This upright carries a robot arm of 1.94 m reach and stands between a foot plate, top face 155 mm above the floor, and a head plate, underside at 1123 mm. Taking the arm's vertical axis as zero, a cable opening in the head plate spans 168 to 208 mm behind it and from 65 mm left to 20 mm right, and must open into the upright; M16 screws with Ø24 heads stand in the foot plate 140 mm to each side, 52 mm in front and 308 mm behind, and are tightened from above. A 14 mm cable and a 6 mm air tube enter from the front at 300 mm above the floor, the arm tips the upright with up to 1500 N m, its tilt should move the arm's tip less than 0.5 mm, and 300 are made a year.

Stiffness and the cable way settle this part; strength doesn't. A 200 x 300 x 8 mm S235 box tube, sawn to 968 mm, is welded to both plates with its long side fore and aft. It reaches from 82 mm in front of the arm's axis to 218 mm behind, so the cable opening falls inside it with 2 mm to the rear wall.

About its weaker axis the tube has roughly 51 x 10⁶ mm⁴. Under 1500 N m it tilts 1.5 x 10⁶ x 968 / (210 000 x 51 x 10⁶) = 0.00014 rad, or 0.26 mm at 1.94 m. The stress is only 3 MPa.

The 200 mm width leaves 28 mm beside each screw head for a driver. One Ø25 hole in the front wall, 145 mm above the lower end, passes cable and air tube side by side in a bush.

The model, in build123d:

```python
"""Column, drawn about its own middle: y = 0 lies 68 mm behind the arm's axis, with the front toward -y, and z = 0 is the lower end, 155 mm above the floor."""

import math
from collections import namedtuple
from functools import cache
from build123d import *

BASE_H = 120
DECK_T = 10
DECK_TOP = BASE_H + DECK_T
STATION_TOP = 1165
SOLE_T, CROWN_T = 25, 20
SEAT_PROUD = 3
SEAT_T = 24
SEAT_SHIM = (13, 40, 1)
COLUMN_W = 200
COLUMN_D = 300
COLUMN_WALL = 8
ARM_CABLE_Z = 300
NARROW_WAY = 25
PITCH = {3: 0.5, 4: 0.7, 5: 0.8, 6: 1, 8: 1.25, 10: 1.5, 12: 1.75, 16: 2, 18: 1, 22: 1.5, 40: 1.5}
POINT = math.tan(math.radians(31))
SINK_RIM = 1  # what a deep countersink leaves of the point of the drill that made its way
Y = Vector(0, 1, 0)
Bore = namedtuple("Bore", "at along d depth kind blind sink bore", defaults=("drill", False, 0, None))


def facing(at, way):
    return Plane(Vector(at), z_dir=Vector(way)).location


def chamfered(points):
    """An outline whose corners (r, z, chamfer) are broken."""
    out = []
    for k, p in enumerate(points):
        if len(p) == 2:
            out.append(p)
            continue
        for q in (points[k - 1], points[(k + 1) % len(points)]):
            share = p[2] / math.dist(p[:2], q[:2])
            out.append((p[0] + (q[0] - p[0]) * share, p[1] + (q[1] - p[1]) * share))
    return out


def outline(points, plane=Plane.XZ):
    with BuildSketch(plane) as sketch:
        with BuildLine():
            Polyline(*chamfered(points), close=True)
        make_face()
    return sketch.sketch


def core_d(hole):
    """The drill that goes before a tap or a reamer."""
    if hole.kind == "tap":
        return round(hole.d - PITCH[hole.d] + 0.01, 1)
    return round(hole.d - 0.2, 1) if hole.kind == "ream" else hole.d


def drilled_depth(hole):
    """How deep a blind hole has its drill's full diameter."""
    return hole.depth + {"tap": 2 * PITCH.get(hole.d, 0), "ream": 0.5, "drill": 0}[hole.kind]


@cache
def hole_shape(d, depth, kind, blind, sink, bore):
    hole, r = Bore(None, None, d, depth, kind), d / 2
    points = [(r, 0)]
    if sink:
        points = [(sink / 2 + 1, 1), (r, r - sink / 2)]
    if bore:
        points = [(bore[0] / 2, 0), (bore[0] / 2, -bore[1]), (r, -bore[1])]
    if bore and sink:
        points = [(bore[0] / 2, 0), (bore[0] / 2, SINK_RIM * (POINT - 1) - bore[1]), (sink / 2 - SINK_RIM, -SINK_RIM - bore[1]), (r, r - sink / 2 - bore[1])]
    points.append((r, -depth))
    core, deep = core_d(hole) / 2, drilled_depth(hole)
    end = [(core, -depth), (core, -deep), (0, -deep - core * POINT)] if blind else [(0, -depth)]
    with BuildPart() as tool:
        revolve(outline(list(dict.fromkeys([(0, points[0][1]), *points, *end]))), Axis.Z)
    return tool.part


def drill(holes):
    """Cuts the holes out of the piece that is being built."""
    add([facing(h.at, -h.along) * hole_shape(*h[2:]) for h in holes], mode=Mode.SUBTRACT)


def box_section(w, h, wall, plane=Plane.XY):
    with BuildSketch(plane) as sketch:
        RectangleRounded(w, h, box_radius(wall))
        RectangleRounded(w - 2 * wall, h - 2 * wall, box_radius(wall) - wall, mode=Mode.SUBTRACT)
    return sketch.sketch


def box_radius(wall):
    return 1.5 * wall


@cache
def make_tube(length, w, h, wall, start=0, end=0):
    """Box tube along z from 0; start and end are mitres."""
    with BuildPart() as tube:
        extrude(box_section(w, h, wall, Plane.XY.offset(-w * bool(start))), length + w * (bool(start) + bool(end)))
        for z, mitre, keep in ((0, start, Keep.TOP), (length, end, Keep.BOTTOM)):
            if mitre:
                split(bisect_by=Plane((0, 0, z), z_dir=(-math.tan(math.radians(mitre)), 0, 1)), keep=keep)
    return tube.part


SOLE_TOP = DECK_TOP + SOLE_T
SEAT_Z = STATION_TOP + SEAT_PROUD
CROWN_TOP = SEAT_Z - SEAT_T - SEAT_SHIM[2]
CROWN_Z = CROWN_TOP - CROWN_T


def column_holes():
    return [Bore(Vector(0, -COLUMN_D / 2, ARM_CABLE_Z - SOLE_TOP), Y, NARROW_WAY, COLUMN_WALL)]


@cache
def make_column():
    with BuildPart() as column:
        add(make_tube(CROWN_Z - SOLE_TOP, COLUMN_W, COLUMN_D, COLUMN_WALL))
        drill(column_holes())
    return column.part


result = make_column()
```
